Two distance sensors on a robot's chest must find a person in front and tell left from right. This part holds and covers them. Datum: the chest's face, midway between the two mounting threads; x sideways, z up.

- Chest: M3 threads at x ±30, z 0. A cable slot, 6 mm wide, runs from z -21.5 to 19 at x -20.
- The part may later move up the chest until the slot lies below it; the cables must still get out. They are ten wires, five to each sensor, 0.8 mm thick.
- Sensors: boards 17 x 12 x 1 mm with two M2 holes 12 apart. The chip looks out 6.6 mm to one side of the hole line and sees 19.2 degrees across.
- The two fields must overlap from 300 mm ahead or nearer.
- The front must also be ready for two ultrasonic modules, each with four holes on 42 x 17 mm.
- The arms pass 67 mm to each side of the centre.
- Indoor use, no load beyond handling; one a year.

Two sensors that look slightly apart can tell left from right, but too much splay leaves a blind strip in the middle. At x ±18 and 5 degrees outward, the fields meet 18 / tan(9.6° - 5°) = 224 mm ahead.

The pod is a hollow wedge, 91 mm wide, with two faces swept back 15 degrees. Each face is long enough for the 42 x 17 mm pattern of 1.6 mm pilot holes. Between the two lower holes a slot of 22 x 6 mm gives the chip its view. An ultrasonic module's board covers that slot, so it can take the place of the sensor behind it, but not work beside it.

The back is open, so the cables come straight in from the chest. The sensors are screwed from there to posts with M2 inserts. A lip below the wedge takes the two mounting screws. Behind it, a groove 9 mm wide lets the cables out downward when the pod sits higher.

Printed in PLA on its top, with 1.6 mm walls. The supports come out through the open back.

The part in CadQuery (millimetres):

```python
"""Sensor pod."""

import math
import cadquery as cq

PLAY = 0.2  # how much deeper than the wall the slots and pilot holes are cut
M3_CLEAR = 3.4
INSERT_LEAD = 0.3
M2_INSERT_D = 3
M2_INSERT_HOLE = 3.6
HOLE_X = 30
POD_W, POD_BOTTOM, POD_TOP, POD_RIDGE, POD_R = 91, 3, 26.5, 14.8, 1
POD_LIP_T, POD_LIP_DROP, POD_BLUNT = 2.5, 4.5, 0.2
POD_SWEEP = math.degrees(math.atan2(POD_RIDGE - POD_LIP_T, POD_W / 2))
POD_WALL, POD_ROOM_W, GROOVE_W, GROOVE_T = 1.6, 75, 9, 1.2
EYE_S, EYE_Z, EYE_L, EYE_H = 26, 8.5, 22, 6
PILOT_S, PILOT_Z, PILOT_SPAN, PILOT_RISE, PILOT_D = 24, 15.5, 42, 17, 1.6
SENSOR_X, SENSOR_Y, SENSOR_Z, SENSOR_POST_D = 18, -3.9, 16.3, 7
SENSOR_SPLAY = 5  # well under half a sensor's field, 19.2 degrees across, so that the two fields overlap from 224 ahead
SENSOR_HOLES = 12
SIDES = (-1, 1)


def facing(point, way):
    """An upright plane whose normal points way degrees round from +x."""
    x, y = math.cos(math.radians(way)), math.sin(math.radians(way))
    return cq.Plane(origin=point, xDir=(-y, x, 0), normal=(x, y, 0))


POD_SCREWS = [(a * HOLE_X, 0) for a in SIDES]
POD_FACES = [facing((0, -POD_RIDGE, 0), -90 + a * POD_SWEEP) for a in SIDES]
SENSORS = [facing((a * SENSOR_X, SENSOR_Y, SENSOR_Z), 90 + a * SENSOR_SPLAY) for a in SIDES]
SENSOR_INSERTS = [(a * SENSOR_HOLES / 2, 0) for a in SIDES]

sweep = math.radians(POD_SWEEP)
inner_ridge = POD_RIDGE - POD_WALL / math.cos(sweep)
inner_end = inner_ridge - POD_ROOM_W / 2 * math.tan(sweep)
# room for the sensors, open toward the chest, less the posts that they stand on
room = (
    cq.Workplane("XY", origin=(0, 0, POD_BOTTOM + POD_WALL))
    .polyline([(-POD_ROOM_W / 2, 0), (-POD_ROOM_W / 2, -inner_end), (0, -inner_ridge), (POD_ROOM_W / 2, -inner_end), (POD_ROOM_W / 2, 0)])
    .close()
    .extrude(POD_TOP - POD_BOTTOM - 2 * POD_WALL)
)
for sensor in SENSORS:
    for x, y in SENSOR_INSERTS:
        post = (
            cq.Workplane(sensor)
            .moveTo(x - SENSOR_POST_D / 2, y)
            .threePointArc((x, y - SENSOR_POST_D / 2), (x + SENSOR_POST_D / 2, y))
            .vLine(POD_TOP - SENSOR_Z)
            .hLine(-SENSOR_POST_D)
            .close()
            .extrude(-POD_RIDGE)
        )
        room = room.cut(post)

pod = (
    cq.Workplane("XY", origin=(0, 0, POD_BOTTOM))
    .polyline([(-POD_W / 2, 0), (-POD_W / 2, -POD_LIP_T), (0, -POD_RIDGE), (POD_W / 2, -POD_LIP_T), (POD_W / 2, 0)])
    .close()
    .extrude(POD_TOP - POD_BOTTOM)
    .faces(">Z")
    .edges("<Y")
    .chamfer(POD_R)  # a bevel for the rounding, as this edge lies on the printer's bed
)
# the ridge is blunted to a nozzle's reach
pod = pod.cut(
    cq.Workplane("XZ", origin=(0, POD_BLUNT - POD_RIDGE, 0))
    .rect(POD_W, 3 * POD_TOP)
    .extrude(POD_RIDGE)
)
pod = pod.union(
    cq.Workplane("XY")
    .box(POD_W, POD_LIP_T, POD_BOTTOM + POD_LIP_DROP, centered=(True, False, False))
    .translate((0, -POD_LIP_T, -POD_LIP_DROP))
)
pod = pod.cut(room)
# groove behind the lip, for the leads when the pod sits above the chest slot
pod = pod.cut(
    cq.Workplane("XY")
    .box(GROOVE_W, GROOVE_T, POD_TOP, centered=(True, False, False))
    .translate((0, -GROOVE_T, POD_BOTTOM + POD_WALL - POD_TOP))
)
for sensor in SENSORS:
    pod = (
        pod.copyWorkplane(cq.Workplane(sensor))
        .pushPoints(SENSOR_INSERTS)
        .cskHole(M2_INSERT_D, M2_INSERT_D + 2 * INSERT_LEAD, 90, depth=M2_INSERT_HOLE)
    )
for a, face in zip(SIDES, POD_FACES):
    pod = (
        pod.copyWorkplane(cq.Workplane(face))
        .pushPoints([(a * EYE_S, EYE_Z)])
        .rect(EYE_L, EYE_H)
        .cutBlind(-POD_WALL - PLAY)
    )
    pod = (
        pod.copyWorkplane(cq.Workplane(face))
        .center(a * PILOT_S, PILOT_Z)
        .rarray(PILOT_SPAN, PILOT_RISE, 2, 2)
        .circle(PILOT_D / 2)
        .cutBlind(-POD_WALL - PLAY)
    )
pod = (
    pod.copyWorkplane(cq.Workplane("XZ", origin=(0, -POD_LIP_T, 0)))
    .pushPoints(POD_SCREWS)
    .hole(M3_CLEAR, POD_LIP_T)
)

result = pod
```
